An electric socket for implements hangs under the rear left of our carrier's load bed. It needs a mount that survives somebody driving off with the cable still plugged in: 300 N, level, front to back, at the socket.

Take the centre of the socket's mounting face as datum. The socket is 40 mm wide and 42 mm high and faces forward. Its back shell, 24 mm across, points to the rear with its cable. Four M4 x 40 screws pass through its 35 mm deep body from the front, on a pattern 30 mm wide and 32 mm high.

The mount hangs from the flat underside of a 30 mm square tube that runs across the machine, 53 mm above the datum. The tube's centre line is 87 mm behind. Two M8 screws come down through it, 13 mm inboard and 17 mm outboard, with lock nuts below. Mud and rain reach everything. We make 100 a year.

The socket stands upright and the tube's underside is level, so one sheet with a single 90 degree bend joins them. It is laser-cut from S235, folded and powder coated.

The pull sets the thickness. 300 N at 53 mm is 15.9 N m, which runs up the leg and back to the two screws, where their holes leave 38 mm of width. At 4 mm that makes 157 MPa; at 3 mm it would be 279 MPa, above the steel's 235 MPa yield. The 4 mm also gives the M4 screws one diameter of thread, so the leg is tapped and needs no nuts behind it.

The leg has a 24.4 mm hole for the back shell and ends 2 mm below the socket. The top plate widens from 44 to 56 mm toward the rear, which leaves 13 mm from each screw's centre to the side edge. It ends flush with the tube's rear face. Its two 9 mm holes are offset to match the screws.

CAD program (OpenSCAD, mm):

```openscad
/*
Socket bracket.

The origin is level with the tube's underside, 53 mm straight above the centre of the socket's mounting face; x points outboard, y to the rear, z up.
*/

$fn = 96;
eps = 0.01;

SIDES = [1, -1];  // left, right
SKIN = 1.5;
BODY_TOP = 647.5;
GASKET_FITTED = 2;
COVER_Z = BODY_TOP + GASKET_FITTED;
BEARER = 30;
OUTRIGGER_YS = [-295, 125, 490];
BEARER_Z = COVER_Z + SKIN + BEARER / 2;
SOCKET_AT = [331, 403, 598];
SOCKET_BOX = [40, 42, 35];
SOCKET_T = 4;
SOCKET_BOLT_XS = [318, 348];

function corners(width, height) = [for (x = SIDES, y = SIDES) [x * width / 2, y * height / 2]];

function arc(centre, r, from, to, steps = $fn / 4) =
    [for (i = [0:steps]) let (a = from + (to - from) * i / steps) centre + r * [cos(a), sin(a)]];

SOCKET_SCREWS = corners(SOCKET_BOX[0] - 10, SOCKET_BOX[1] - 10);
SOCKET_TOP = BEARER_Z - BEARER / 2;

t = SOCKET_T;
x = SOCKET_AT[0];
y = SOCKET_AT[1];
z = SOCKET_AT[2];
left = -SOCKET_BOX[0] / 2 - 2;
right = SOCKET_BOX[0] / 2 + 2;
root = 2 * t;
rear = OUTRIGGER_YS[2] + BEARER / 2 - y;
socket_z = z - SOCKET_TOP;
bottom = socket_z - SOCKET_BOX[1] / 2 - 2;

module plate() {
    translate([0, 0, -t])
        linear_extrude(t)
            difference() {
                polygon([[left, root], [right, root], [right + 8, 60], [right + 8, rear], [left - 4, rear], [left - 4, 60]]);
                for (at = SOCKET_BOLT_XS)
                    translate([at - x, OUTRIGGER_YS[2] - y])
                        circle(4.5);
            }
}

// The leg and its bend, seen from the side; the top runs on into the plate.
module leg() {
    translate([left, 0, 0])
        rotate([90, 0, 90])
            linear_extrude(right - left)
                polygon(concat(
                    [[0, bottom]],
                    arc([root, -root], root, 180, 90),
                    [[root + t, 0], [root + t, -t]],
                    arc([root, -root], root - t, 90, 180),
                    [[t, bottom]]
                ));
}

module socket_holes() {
    translate([0, t + eps, socket_z])
        rotate([90, 0, 0])
            linear_extrude(t + 2 * eps) {
                circle(12.2);
                for (p = SOCKET_SCREWS)  // M4
                    translate(p)
                        circle(2);
            }
}

difference() {
    union() {
        plate();
        leg();
    }
    socket_holes();
}
```
